Two coil springs push a tug's drive wheels onto the floor. This part is what they push against, inside the chassis.

Take the datum on the centre line at the springs' upper seat, 305 mm above the floor.
- Springs stand 60 mm left and right of the datum. Each pushes up with 454 N normally and 541 N at full bump.
- Each spring is centred by a turned guide, 36 mm in diameter, with an M8 screw put in from below that reaches 9 mm past the guide.
- At full bump the guides on the wheels' arm meet these, and the plate is the arm's stop. The wheels stand 255 mm behind the arm's hinge and the springs 350 mm. With all of the 250 kg tug on its drive wheels, each side pushes up with 250 × 9.81 × 255 / 350 / 2 = 893 N, spring included.
- The chassis walls are 573 mm apart inside and made of 4 mm steel.
- Overhead there are 22 mm to the deck, but only 14 mm in the outer 50 mm at each side, where rails run.
- Dry hall, 120 a year.

The springs push up at two points far from the walls, so this is a beam: a flat S235 bar, 573 × 100 × 10 mm, welded to the chassis at both ends.

With the ends free to turn, each spring bends it by 541 × 226.5 = 122,500 N mm. Across the guide's hole that gives 122,500 / 1,533 = 80 MPa. At the stop it is 893 × 226.5 / 1,533 = 132 MPa, which leaves a factor of 1.8 to yield for the shock. A 6 mm plate would reach 366 MPa there, far past yield. Under the springs alone the middle rises 2.3 mm at most, less with welded ends, which costs about 9 N of spring force. At the stop it rises 3.8 mm, and the deck is 12 mm above it.

The same 10 mm holds the M8 threads for the guides, so no nuts are needed under the deck, and it leaves 4 mm below the rails. The plate is laser cut, then drilled and tapped. It needs no bends or ribs.

The part in CadQuery (millimetres):

```python
"""Pressure plate."""

import cadquery as cq

WIDTH = 590
BAND_T = 2
BAND_GAP = 2.5
TUB_T = 4
TUB_FRONT = BAND_T + BAND_GAP
TUB_X = WIDTH / 2 - TUB_FRONT
TUB_IN = TUB_X - TUB_T
PLATE_T = 10
SPRING_X = 60
PRESSURE_W = 100

a = 2 * TUB_IN
b = PRESSURE_W
t = PLATE_T

result = (
    cq.Workplane("XY")
    .rect(a, b)
    .extrude(t)
    .faces(">Z")
    .workplane(origin=(0, 0, t))
    .pushPoints([(SPRING_X, 0), (-SPRING_X, 0)])
    .hole(8)
)
```
